- Links one end of a fuse to a fixed jaw, and enters or leaves that jaw as a cover swings.
- Datum: z 0 at the insulating plate it is screwed to, x 0 at the fuse's middle, y 0 on the pole's centre plane; mm.
- Jaw: centred on x 72, y 0, 18 wide; grips 3 mm thickness at z 52 and opens wider towards the plate.
- The swing is in the x-z plane.
- Fuse clip: foot 18 x 15, centred on x 37.25, y 0, welded on the side away from the plate.
- Clip's backing spring: 16 wide, centred on x 37.25, y 0, in a window of the plate. It slides on from the fuse's side and wraps round the contact's foot, with room for a section of 15 x 3 mm.
- Screw, 3.5 mm, at x 53.5, y 0. Pegs, 3 mm, at x 26.3, y ±9.15.
- Insulating walls at y ±16.8.
- 100 A continuous, at most 3.5 A/mm²; 70 N pull when the fuse is drawn.
- 60,000 a year.

The blade must stand on the pole's centre plane, in line with the clip and screw. Folded from the end of the foot it would lie flat across the swing, so it is folded up from the side. The foot is widened to y 16.5 there, which puts the 3 mm blade back on y 0.

All the current turns through a neck beside the bend relief, 10.5 x 3 = 31.5 mm², or 3.2 A/mm². The blade itself is 3 x 18 mm.

It is 61 mm long, 9 mm past the jaw's contact line. The tip is bevelled at 10° to 1.2 mm, so it spreads the jaw gradually, and its corners are rounded.

The material is ETP copper for conductivity; the jaw provides the spring. A progressive die cuts, bevels and folds it from one strip, and silver plating follows.

The model, in FreeCAD:

```python
"""Moving contact."""

import math
import FreeCAD as App
import Part
from FreeCAD import Vector

SIDES = (1, -1)
REACH = 72
BAR_T = 3
BAR_W = 15
BAR_HOLE = 3.7
JAW_W = 18
BLADE_L, BLADE_EDGE, BEVEL = 61, 1.2, 10
BLADE_SCREW = 53.5
FOOT_SIDE = 16.5
FOOT_START = 47
FOOT_END = 24.5
BLANK_R = 1.4


def sind(angle):
    return math.sin(math.radians(angle))


def cosd(angle):
    return math.cos(math.radians(angle))


def shape(points, radii):
    """A polygon with rounded corners."""
    corners = []
    for i, (p, r) in enumerate(zip(points, radii)):
        if not r:
            corners.append((p, p, p))
            continue
        a = (points[i - 1] - p).normalize()
        b = (points[(i + 1) % len(points)] - p).normalize()
        half = a.getAngle(b) / 2
        setback = r / math.tan(half)
        middle = p + (a + b).normalize() * (r / math.sin(half) - r)
        corners.append((p + a * setback, middle, p + b * setback))
    edges = []
    for i, (start, middle, end) in enumerate(corners):
        if radii[i]:
            edges.append(Part.Arc(start, middle, end).toShape())
        edges.append(Part.LineSegment(end, corners[(i + 1) % len(corners)][0]).toShape())
    return Part.Face(Part.Wire(edges))


BLADE_ROOT = 1.5 * BAR_T


def blade_foot(root):
    """Seat of the fuse clip, cranked so that the blade stands on the pole's middle; the blade leaves it at Y = root."""
    x0, x1, half = REACH - JAW_W / 2, REACH + JAW_W / 2, BAR_W / 2
    return [(x1, root), (x1, FOOT_SIDE), (FOOT_START, FOOT_SIDE), (FOOT_START, half), (FOOT_END, half), (FOOT_END, -half),
            (x0 - BAR_T, -half), (x0 - BAR_T, 2 * BAR_T), (x0, 2 * BAR_T), (x0, root)]


holes = [(BLADE_SCREW, 0)]

bend = [(BLADE_ROOT + 1, 0), (BLADE_ROOT + 1, BAR_T), (BAR_T / 2, BAR_T), (BAR_T / 2, BLADE_L), (-BAR_T / 2, BLADE_L), (-BAR_T / 2, 0)]
blade = shape([Vector(-JAW_W / 2, y, z) for y, z in bend], [0, 0, BAR_T, 0, 0, 2 * BAR_T]).extrude(Vector(JAW_W, 0, 0))
top_corners = [e for e in blade.Edges
               if abs(e.CenterOfMass.z - BLADE_L) < 0.01 and abs(abs(e.CenterOfMass.x) - JAW_W / 2) < 0.01]
blade = blade.makeFillet(BAR_T, top_corners)
for s in SIDES:
    edge, flank = s * BLADE_EDGE / 2, s * (BLADE_EDGE / 2 + 10 * sind(BEVEL))
    bevel = [(edge, BLADE_L), (flank, BLADE_L), (flank, BLADE_L - 10 * cosd(BEVEL))]
    blade = blade.cut(shape([Vector(-JAW_W, y, z) for y, z in bevel], [0, 0, 0]).extrude(Vector(2 * JAW_W, 0, 0)))

outline = blade_foot(BLADE_ROOT)
foot = shape([Vector(x, y, 0) for x, y in outline],
             [BLANK_R if abs(y - BLADE_ROOT) > 0.1 else 0 for x, y in outline])
part = foot.extrude(Vector(0, 0, BAR_T))
part = part.fuse(blade.translated(Vector(REACH, 0, 0))).removeSplitter()
for x, y in holes:
    part = part.cut(Part.makeCylinder(BAR_HOLE / 2, BAR_T + 2, Vector(x, y, -1)))

result = part
Part.show(result)
```
